The mower deck hangs under its lifting frame on long M16 bolts. At the rear, these stand well outside the frame's two arms, so each arm needs a bracket reaching out to its bolt. This is the right-hand one; 40 a year.

Take the arm's outer face and the deck's top as datums. The arm is an upright steel plate 8 mm thick, from 3 to 97 mm above the deck. The bolt stands 364 mm out. Its nuts clamp the bracket from both sides, and the bracket's underside must lie 25 mm above the deck.

A blade motor of 135 mm diameter stands 176 mm out from the arm and 245 mm ahead of the bolt, and a 35 mm square tube lies 180 mm behind it.

The bolt pulls down with 360 N at rest and 1.1 kN over bumps. When the deck strikes something, it pushes 500 N fore or aft. Clippings and rain fall on everything here.

The bracket is a cantilever loaded in two directions. A channel bent from 3 mm S235 suits that: its floor takes the fore-and-aft push, and its walls carry the weight. It is laser-cut, bent twice, welded to the arm and painted with the frame.

The floor is 164 mm wide, so 500 N at 364 mm gives only about 13 MPa. It ends 57 mm short of the motor.

The rear wall is 65 mm high at the arm, where the moment is greatest, and drops to 30 mm further out. The front wall does the opposite, rising from 30 mm towards the bolt. The weakest place is where the rear wall has come down, 248 mm from the bolt. There 1.1 kN gives 273 Nm and about 138 MPa, against a yield of 235. A 20 mm radius eases that step.

A 17.5 mm hole takes the bolt; the front wall also has an 8 mm hole.

The part in CadQuery (millimetres):

```python
"""Right outrigger.

x points to the robot's right, y forward and z up; the origin is on the ground, in the robot's middle, under its drive axle.
The arm's outer face is at x = 253.97, the deck's top at z = 210 and the bolt at y = 700.
"""

import cadquery as cq

T3 = 3.04
T8 = 7.94
SHEET_BEND = 4
CLEAR = {3: 3.4, 4: 4.5, 5: 5.5, 6: 6.6, 8: 9, 10: 11, 12: 13.5, 16: 17.5, 20: 20.5, 22: 22.5}  # ISO 273 and panel holes
ARM_X = 250
OUT_REAR, OUT_FRONT, OUT_LOW, OUT_LIP, OUT_TOP, OUT_END, OUT_RISE = 656, 820, 235, 265, 300, 640, (370, 295)
OUT_HOLE = (400, 263)
HANGER_X = 618
HANGER_Y = 700

root = ARM_X + T8 / 2
length = OUT_END - root
width = OUT_FRONT - OUT_REAR
height = OUT_TOP - OUT_LOW

# The bent channel, open at the top
inside = (
    cq.Workplane(origin=(root, OUT_REAR + T3, OUT_LOW + T3))
    .box(length, width - 2 * T3, height - T3, centered=False)
    .edges("|X and <Z")
    .fillet(SHEET_BEND)
)
channel = (
    cq.Workplane(origin=(root, OUT_REAR, OUT_LOW))
    .box(length, width, height, centered=False)
    .edges("|X and <Z")
    .fillet(SHEET_BEND + T3)
    .cut(inside)
)

# The rear wall drops to a lip, the front wall slopes
rear_cut = (
    cq.Workplane("XZ", origin=(0, OUT_REAR + T3, 0))
    .polyline([(OUT_RISE[0], OUT_LIP), (OUT_END, OUT_LIP), (OUT_END, OUT_TOP), (OUT_RISE[1], OUT_TOP)])
    .close()
    .extrude(T3)
    .edges("|Y")
    .edges("<Z")
    .edges("<X")
    .fillet(20)
)
front_cut = (
    cq.Workplane("XZ", origin=(0, OUT_FRONT, 0))
    .polyline([(root, OUT_LIP), (OUT_END - 20, OUT_TOP), (root, OUT_TOP)])
    .close()
    .extrude(T3)
)

front_hole = cq.Workplane("XZ", origin=(0, OUT_FRONT, 0)).pushPoints([OUT_HOLE]).circle(8 / 2).extrude(T3)
hanger_hole = (
    cq.Workplane("XY", origin=(HANGER_X, HANGER_Y, OUT_LOW))
    .circle(CLEAR[16] / 2)
    .extrude(T3)
)

result = channel.cut(rear_cut).cut(front_cut).cut(front_hole).cut(hanger_hole)
```
